Design the palm-side half of a robot fingertip, 200 a year for indoor use. The datum is its hinge axis: x to the tip, z to the back of the hand. It closes 90° on a lower segment that has round seats of 1.9 mm radius on the axis, outside y = ±7.45. A flexible hinge strip and a back cover lie on the plane z = −0.6; the strip has two cross ribs, 1.4 mm wide, 1 mm high and 12.1 mm long, at x = 5 and 9. Two 0.5 mm tendons at y = ±3.5 come from a guide at x = −39, z = −5.6. Each pulls up to 22.5 N, needs a lever of about 3 mm when straight, and must be tightened and fixed here during assembly, before the cover is screwed on. Slots 2.6 mm wide in the lower segment clear anything there within 9.2 mm of the axis. A soft pad at least 3 mm thick covers the palm side beyond x = 11. Room: 50 long, 20 wide, 12 deep.

The part must anchor two tendons, carry the joint's thrust and stay open from the back for assembly. I print it in PLA with the flat face z = −0.6 on the bed, so the layers run along the finger and bending does not pull them apart.

Two noses of 1.8 mm radius turn in the lower segment's seats, and a 45° bevel gives this link's half of the 90°. This part has only the palm-side 1.2 mm of each nose; the back cover has the rest and shares the thrust. Grooves 1.32 mm wide grip the strip's 1.4 mm ribs.

Each tendon lies on a round lug of 2 mm radius at x = 4.5, z = −5.3. This puts the line 3.2 mm from the axis and gives it a smooth bend as the joint shuts. It then passes under a hump and over a crest, both of 4 mm radius, and so climbs at 26°, clear of the 50° face between them, to two M2 inserts side by side at x = 21.5. Clamp screws there can be reached until the cover goes on. A third insert at x = 28.5 holds the cover. The palm side is recessed to about z = −6.2 for the pad, below the 5 mm deep insert holes.

The model, in build123d:

```python
"""Long finger tip."""

import math
from bisect import bisect
from functools import cache
from itertools import accumulate
from build123d import *

SIZES = {  # lower length, tip length, width at knuckle, middle joint and tip, tendon strands
    "long": (48, 47.5, 19.4, 18.6, 15, (-3.5, 3.5)),
    "ring": (40, 46.5, 19.2, 18, 14.5, (0,)),
    "little": (32, 42.5, 19.2, 18, 14.5, (0,)),
}
FINGER_FULLNESS = 3.2
FINGER_RANGE = 90
CLAMP_Z = -0.6  # the face on which ligament and back cover lie
LIGAMENT_W = 14.6
RIB_AT, RIB_W, RIB_H, RIB_BITE = (5, 9), 1.4, 1, 0.08  # the ribs are a push fit in their grooves
NOTCH_GAP = 0.3  # from the hinge to each bevel
SEAT_R, NOSE_R = 1.9, 1.8  # beside the ligament, two round noses of the outer link turn in a seat, on silicone grease with PTFE, and take the tendon's thrust
LIP_Z = -9.8  # blunts the lip between bevel and pad
STOP_GAP = 0.05  # each backstop face from the hinge
FIT = 0.15  # a side, round what is laid into a print
TENDON_HOLE = 1.5
GUIDES = {  # along and above its hinge: eyelet, cross pin, lug
    "long": ((-17.5, -15), (9, -5.6), (4.5, -5.3)),
    **dict.fromkeys(("ring", "little"), ((-14, -10.5), (8.2, -4.8), (4.5, -4.8))),
}
LUG_R = 2
LUG_W = 2
MOUTH_ROOF = -1.5
TIP_FLOOR = -4.2
RAMP_R, RAMP_SLOPE, RAMP_W = 4, 50, 10  # the tendon rises to its clamp in two wide bends, under a hump and over a crest
HUMP, CREST = (11.5, 1.2), (19, CLAMP_Z - RAMP_R)  # their centres
CLAMP_X = 21.5
CLAMP_Y = 3.25
TIP_SCREW_X = 28.5
INSERT_HOLE = 3
INSERT_DEPTH = 5
LEAD_IN = 0.3
FAR = 200


def even(rows, count, span):
    """Rows at even steps, on curves through the given ones that never overshoot. The first span numbers of a row are lengths."""
    steps = [max(abs(v - u) for u, v in zip(a[:span], b[:span])) for a, b in zip(rows, rows[1:])]
    rates = [[(v - u) / h for u, v in zip(a, b)] for a, b, h in zip(rows, rows[1:], steps)]
    slopes = [rates[0], *([2 * p * q / (p + q) if p * q > 0 else 0 for p, q in zip(a, b)] for a, b in zip(rates, rates[1:])), rates[-1]]
    out = []
    for i in range(count):
        s, k = i * sum(steps) / (count - 1), 0
        while k < len(steps) - 1 and s > steps[k]:
            s, k = s - steps[k], k + 1
        t, h = s / steps[k], steps[k]
        out.append([(1 + 2 * t) * (1 - t) ** 2 * a + t * (1 - t) ** 2 * h * p + t * t * (3 - 2 * t) * b + t * t * (t - 1) * h * q
                    for a, b, p, q in zip(rows[k], rows[k + 1], slopes[k], slopes[k + 1])])
    return out


def oval(quarters, count):
    """Evenly spaced points (u, v) round a unit outline, from +v toward -u. A fullness for each quarter: 2 an ellipse, 5 nearly square."""
    out = []
    for k, n in enumerate(quarters):
        turns = [(k + 1 + i / 100) * math.pi / 2 for i in range(101)]
        fine = [(math.cos(t) / (r := (abs(math.cos(t)) ** n + abs(math.sin(t)) ** n) ** (1 / n)), math.sin(t) / r) for t in turns]
        run = [0, *accumulate(math.dist(a, b) for a, b in zip(fine, fine[1:]))]
        for step in range(count // 4):
            i = bisect(run, s := run[-1] * 4 * step / count) - 1
            out.append([a + (b - a) * (s - run[i]) / (run[i + 1] - run[i]) for a, b in zip(fine[i], fine[i + 1])])
    return out


def skinned(rings):
    """The smooth solid through rings of points."""
    return Solid.make_loft([Wire([Edge.make_spline([Vector(*p) for p in ring], periodic=True, parameters=list(range(len(ring) + 1)))]) for ring in rings])


def limb(rows, dome=0, count=18):
    """A body along a line in the XY plane. Rows: one edge x, y; the other edge x, y; front z, back z, fullness. Its far end closes over dome."""
    rows = [list(r) for r in rows]
    ax, ay, bx, by, front, back, n = rows[-1]
    way, middle = Vector(ay - by, bx - ax).normalized(), ((ax + bx) / 2, (ay + by) / 2) * 2 + ((front + back) / 2,) * 2
    for angle in (20, 40, 55, 70, 83) if dome else ():
        ahead, size = dome * math.sin(math.radians(angle)), math.cos(math.radians(angle))
        shift = (way.X * ahead, way.Y * ahead) * 2 + (0, 0)
        rows.append([m + (v - m) * size + s for v, m, s in zip((ax, ay, bx, by, front, back), middle, shift)] + [2 + (n - 2) * size])
    from_flank = lambda ring: ring[4:] + ring[:4]  # a seam on the flank keeps a bent loft from turning over
    return skinned([[((ax + bx + (ax - bx) * u) / 2, (ay + by + (ay - by) * u) / 2, (front + back + (back - front) * v) / 2) for u, v in from_flank(oval([n] * 4, 24))]
                    for ax, ay, bx, by, front, back, n in even(rows, count, 6)])


def block(x0, x1, y0, y1, z0, z1):
    return Solid.make_box(abs(x1 - x0), abs(y1 - y0), abs(z1 - z0), Plane((min(x0, x1), min(y0, y1), min(z0, z1))))


def bar(a, b, d):
    """A round bar or hole from point a to point b."""
    a, b = Vector(a), Vector(b)
    return Solid.make_cylinder(d / 2, (b - a).length, Plane(a, z_dir=b - a))


def bore(mouth, floor, d):
    """A blind hole with a lead-in at its mouth."""
    mouth, floor = Vector(mouth), Vector(floor)
    with BuildPart() as hole:
        with BuildSketch(Plane.XZ):
            Polygon((0, 0), (d / 2 + LEAD_IN, 0), (d / 2, LEAD_IN), (d / 2, depth := (floor - mouth).length), (0, depth), align=None)
        revolve(axis=Axis.Z)
    return Plane(mouth, z_dir=floor - mouth).location * hole.part


def prism(points, half, plane=Plane.XZ, radius=0):
    """An outline on a plane, drawn out by half to both sides."""
    with BuildPart() as body:
        with BuildSketch(plane) as outline:
            Polygon(*points, align=None)
            if radius:
                fillet(outline.vertices(), radius)
        extrude(amount=half, both=True)
    return body.part


def bevel(at, way, angle=FINGER_RANGE):
    """What the bevel and the backstop take off a link that runs from a hinge at x = at toward way."""
    edge = [(NOTCH_GAP, 0), (NOTCH_GAP + 30 * math.tan(math.radians(angle / 2)), -30), (-60, -30), (-60, 20), (STOP_GAP, 20), (STOP_GAP, 0)]
    return prism([(at + way * x, z) for x, z in edge], 40)


def across(x, z, half, d, y=0):
    return bar((x, y - half, z), (x, y + half, z), d)


def notch(at, way, angle=FINGER_RANGE, width=LIGAMENT_W):
    """The same, with the joint's bearing: the outer link keeps a round nose either side of a ligament of that width, and the inner link has their seat."""
    with BuildPart() as cut:
        add(bevel(at, way, angle))
        if way > 0:
            add(across(at, 0, 40, 2 * NOSE_R), mode=Mode.SUBTRACT)
        add(across(at, 0, width / 2 + FIT if way > 0 else 40, 2 * SEAT_R))
    return cut.part


def rib_grooves(places, width):
    half = (RIB_W - RIB_BITE) / 2
    return [block(x - half, x + half, -width / 2 - FIT, width / 2 + FIT, CLAMP_Z - RIB_H - FIT, 0) for x in places]


def rib_span(width):
    return width - 2.5


def insert_holes(places):
    return [bore((x, y, CLAMP_Z), (x, y, CLAMP_Z - INSERT_DEPTH), INSERT_HOLE) for x, y in places]


def clamp_screws():
    return [(CLAMP_X, way * CLAMP_Y) for way in (-1, 1)]


def tendon_anchor(strands, roof, floor):
    """In a last link: the tendon's ways, the ramp that it rises on, and the clamp screws' inserts."""
    (x, z), slope = CREST, math.radians(RAMP_SLOPE)
    top = x - RAMP_R * math.sin(slope), z + RAMP_R * math.cos(slope)
    with BuildPart() as ramp:
        with BuildSketch(Plane.XZ):
            Polygon((0, roof), (0, floor), (top[0] - (top[1] - floor) / math.tan(slope), floor), top, CREST, (x, 1), (HUMP[0], 1), (HUMP[0], roof), align=None)
            with Locations(HUMP, CREST):
                Circle(RAMP_R, mode=Mode.SUBTRACT)
            with Locations((0, roof)):  # the hump begins behind the last rib
                Rectangle(RIB_AT[1] + (RIB_W - RIB_BITE) / 2, TENDON_HOLE, align=(Align.MIN, Align.MAX))
        extrude(amount=RAMP_W / 2, both=True)
    ways = [ramp.part & block(0, FAR, y - TENDON_HOLE / 2, y + TENDON_HOLE / 2, -FAR, FAR) for y in strands]
    return [*ways, ramp.part & block(HUMP[0], FAR, -FAR, FAR, -FAR, FAR), *insert_holes(clamp_screws())]


def finger_rows(rows):
    return [(x, wide / 2, x, -wide / 2, front, back, FINGER_FULLNESS) for x, wide, front, back in rows]


@cache
def tip_skin(size):
    _, length, _, joint, tip, _ = SIZES[size]
    return limb(finger_rows([(-2, joint, -10.5, 10), (13, joint - 0.6, -11.2, 9.5), (length / 2, joint - 2, -9.6, 8.4), (length - 14, tip + 0.8, -9.6, 7), (length - 8, tip, -8.8, 5.6)]), 8, 20)


def tip_pad_room(size):
    length = SIZES[size][1]
    return prism([(9, -40), (11.5, -6.3), (TIP_SCREW_X + 2.5, -6.2), (length + 2, -2.2), (length + 30, -2.2), (length + 30, -40)], 30, radius=4)


@cache
def make_finger_tip(size):
    with BuildPart() as tip:
        add(tip_skin(size))
        split(bisect_by=Plane.XY.offset(CLAMP_Z), keep=Keep.BOTTOM)
        add([notch(0, 1), tip_pad_room(size)], mode=Mode.SUBTRACT)
        split(bisect_by=Plane.XY.offset(LIP_Z), keep=Keep.TOP)
        add(rib_grooves(RIB_AT, rib_span(LIGAMENT_W)), mode=Mode.SUBTRACT)
        add(tendon_anchor(SIZES[size][5], MOUTH_ROOF, TIP_FLOOR), mode=Mode.SUBTRACT)
        add([across(*GUIDES[size][2], LUG_W / 2, 2 * LUG_R, y) for y in SIZES[size][5]])
        add(insert_holes([(TIP_SCREW_X, 0)]), mode=Mode.SUBTRACT)
    return tip.part


result = make_finger_tip('long')
```
